- Pressure body of a single-acting air cylinder, 1 to 10 bar. Datum: rod axis at the front joint face, distances rearward.
- Piston: 35 mm lip seal and guide band. At home its rear face is at 67 mm and the seal's lip at 65.3 mm; it travels 50.5 mm forward from there.
- Front head: spigot 37 g7, 3 mm long; four M4 screws on 28 x 37 mm, entering 9.2 mm.
- Rear stop ring: 28 mm outside, 3 mm thick, with a 29.2 mm bead at its back; its front face lies at 67 mm.
- Air: G1/8 fitting from behind, on the axis, sealing on a flat face.
- Room: bracket face 21 mm to one side of the axis, guard 25 mm to the other, 75 mm in height, rear end at 95 mm at most.
- -10 to 80 °C, dust and condensation; two million strokes.
- 300 a year.

Pressure acts only behind the piston, and a blind bore leaves no housing joint there to seal. The piece is milled from 6061-T6 bar, bored, tapped and honed, then hard anodised and polished for the seal.

The width is 42 mm, as the bracket allows, with 3.5 mm of wall beside the bore. The height is 50 mm, to hold the screws above and below. The threads keep 2.7 mm from the 37 mm register. A 2 mm cone leads from register to bore and lets the seal's lip in.

The hone needs somewhere to run out, so the bore opens to 35.3 mm about 1 mm behind the lip's home position. The rear end is bevelled 15 mm at 45°. Under the bevels the wall is 2.0 mm, and 10 bar gives a hoop stress of 9 MPa there. A recess with an undercut holds the stop ring, and the floor leaves 8 mm for the port's thread.

The part in CadQuery (millimetres):

```python
"""Barrel."""

import cadquery as cq

BORE, STROKE = 35, 50
TRAVEL = STROKE + 0.5  # the stroke is held to +1/0, and the stops stand in the middle of that band
WIDTH = 42
EDGE_R = 1.5
EDGE_BREAK = 0.4
LEAD = 0.5  # lead-in of seats, spigots and shaft ends
BLOCK_L = 40
SCREW_PITCH_Y, SCREW_PITCH_Z = 28, 37
REGISTER_D = 37
SPIGOT_L = 3
BARREL_H, BARREL_STRAIGHT = 50, 63
BEVEL, BEVEL_R = 15, 3
BARREL_L = BARREL_STRAIGHT + BEVEL
REGISTER_DEPTH = SPIGOT_L + 0.2
BORE_LEAD_L = 2  # cone from the register to the bore, which lets the lip seal in
RUN_OUT_D, RUN_OUT_L = 35.3, 1.7  # for the hone, behind the seal's track
PORT_D = 9.728
PORT_CSINK_D = 10.4
TAP_DEPTH, TAP_DRILL_DEPTH, TAP_CSINK_D = 11, 14, 4.6
SCREW_D = 4
SCREW_PITCH = 0.7
FRONT_BUMPER_T = 3.5
REAR_BUMPER_D = 28
REAR_BUMPER_T = 3
BEAD_H = 0.6
BUMPER_PLAY, RECESS_DEPTH, UNDERCUT_W = 0.2, 2, 1.1
REAR_RECESS_D = REAR_BUMPER_D + BUMPER_PLAY
PISTON_L = 12
FRONT_STOP_X = BLOCK_L + SPIGOT_L - RECESS_DEPTH + FRONT_BUMPER_T
PISTON_X = FRONT_STOP_X + TRAVEL
REAR_STOP_X = PISTON_X + PISTON_L
FLOOR_DEPTH = REAR_STOP_X + REAR_BUMPER_T - BLOCK_L
BORE_DEPTH = FLOOR_DEPTH - RECESS_DEPTH
HONED_DEPTH = BORE_DEPTH - RUN_OUT_L


def rims(part, place, d):
    """The circular edges of diameter d at that place along the X axis."""
    return part.edges("%CIRCLE").filter(
        lambda e: abs(2 * e.radius() - d) < 1e-3 and abs(e.Center().x - place) < 1e-3
    )


def bumper_recess(d, floor, way):
    """Points (diameter, place) from the floor of a bumper's recess to its mouth, which lies that way along the axis."""
    return [(d + 2 * BEAD_H, floor), (d + 2 * BEAD_H, floor + way * UNDERCUT_W), (d, floor + way * UNDERCUT_W), (d, floor + way * RECESS_DEPTH)]


barrel = (
    cq.Workplane("XY")
    .box(BARREL_L, WIDTH, BARREL_H, centered=(False, True, True))
    .edges("|Y and >X").chamfer(BEVEL)
    .edges("|Y and (not <X)").fillet(BEVEL_R)
    .faces("|Y").edges("not <X").fillet(EDGE_R)
    .faces("<X").edges().chamfer(EDGE_BREAK)
)

# Register for the spigot, lead-in, honed bore with its run-out, and bumper seat of the one-piece barrel
steps = [
    (0, 0), (REGISTER_D, 0), (REGISTER_D, REGISTER_DEPTH), (BORE, REGISTER_DEPTH + BORE_LEAD_L),
    (BORE, HONED_DEPTH), (RUN_OUT_D, HONED_DEPTH + LEAD), (RUN_OUT_D, BORE_DEPTH - LEAD), (RUN_OUT_D - 2 * LEAD, BORE_DEPTH),
    *reversed(bumper_recess(REAR_RECESS_D, FLOOR_DEPTH, -1)), (0, FLOOR_DEPTH),
]
bore = (
    cq.Workplane("XZ")
    .polyline([(s, d / 2) for d, s in steps]).close()
    .revolve(360, (0, 0, 0), (1, 0, 0))
)
barrel = barrel.cut(bore)
barrel = rims(barrel, 0, REGISTER_D).chamfer(LEAD)
barrel = rims(barrel, BORE_DEPTH, REAR_RECESS_D).chamfer(EDGE_BREAK)

# M4 threads, each ending in its tap drill's hole
barrel = (
    barrel.copyWorkplane(cq.Workplane("ZY"))
    .rarray(SCREW_PITCH_Z, SCREW_PITCH_Y, 2, 2)
    .cskHole(SCREW_D, TAP_CSINK_D, 90, TAP_DEPTH)
)
barrel = (
    barrel.copyWorkplane(cq.Workplane("ZY"))
    .rarray(SCREW_PITCH_Z, SCREW_PITCH_Y, 2, 2)
    .hole(SCREW_D - SCREW_PITCH, TAP_DRILL_DEPTH)
)

# G1/8 port; the fitting's ring seals on the rear face
barrel = (
    barrel.copyWorkplane(cq.Workplane("YZ", origin=(BARREL_L, 0, 0)))
    .pushPoints([(0, 0)])
    .cskHole(PORT_D, PORT_CSINK_D, 90, BARREL_L - BORE_DEPTH)
)

result = barrel
```
